Inside a small steering servo, the lower end of a gear shaft needs a bearing in an aluminium deck. A second gear turns freely on the same shaft, just above the deck, and needs something to rest on. Measured from the deck's face:

- seat in the deck: 4.5 mm across, 2.1 mm deep; one side of it opens onto the motor, whose fixed front face is 1.6 mm below the deck's face;
- shaft: ground steel, 2.97 mm, ending 1.4 mm below the face with a 0.15 mm chamfer, put in from above;
- free gear: its flat underside, 14.4 mm across, is 0.35 mm above the face;
- radial load: 280 N for a second at stall, 70 N for good;
- speed: shaft about 400 rpm, free gear about 4,300 rpm;
- greased once, at assembly, and the shaft must stay within a few hundredths of its axis.

A ball bearing for a 3 mm shaft won't go into a 4.5 mm seat, so this is a plain bush, turned from phosphor bronze and reamed.

The shaft bears on about 1.25 mm of length. That makes 280 / (2.97 x 1.25) = 75 MPa at stall and 19 MPa for good, at a slow sliding speed that suits greased bronze.

The body is 4.52 mm across, 0.02 mm over its seat, and pressed in. The press closes the 3 mm bore by about 0.01 mm, so some 0.02 mm of running play stays. At 1.5 mm long the body ends 0.1 mm above the motor and 0.6 mm above the seat's floor, so the flange always seats first; a longer body would hit the motor.

The flange is 5.7 mm across and 0.3 mm thick. It gives the free gear a bronze face to run on, with 0.05 mm of end play. A 0.3 mm lead-in guides the shaft, and a small chamfer guides the bush into the deck.

CAD program (CadQuery, mm):

```python
"""Deck insert."""

import cadquery as cq

LEAD_IN = 0.3
NOSE_CHAMFER = 0.15
PRESS = 0.02
DECK_INSERT = dict(bore=3, outer=4.5, length=1.5, flange=0.3)
INSERT_RIM = 0.6


def seat(diameter, depth, lead_in=LEAD_IN):
    """A flat-bottomed bore with a lead-in."""
    return (
        cq.Workplane("XZ")
        .polyline([
            (0, 0),
            (diameter / 2 + lead_in, 0),
            (diameter / 2, -lead_in),
            (diameter / 2, -depth),
            (0, -depth),
        ])
        .close()
        .revolve(360, (0, 0), (0, 1))
    )


part = (
    cq.Workplane("XY")
    .circle((DECK_INSERT["outer"] + PRESS) / 2)
    .extrude(-DECK_INSERT["length"])
    .faces("<Z")
    .edges()
    .chamfer(NOSE_CHAMFER)
)
flange = (
    cq.Workplane("XY")
    .circle(DECK_INSERT["outer"] / 2 + INSERT_RIM)
    .extrude(DECK_INSERT["flange"])
)
bore = seat(
    DECK_INSERT["bore"], DECK_INSERT["flange"] + DECK_INSERT["length"]
).translate((0, 0, DECK_INSERT["flange"]))

result = part.union(flange).cut(bore)  # pressing it in closes a third of the play
```
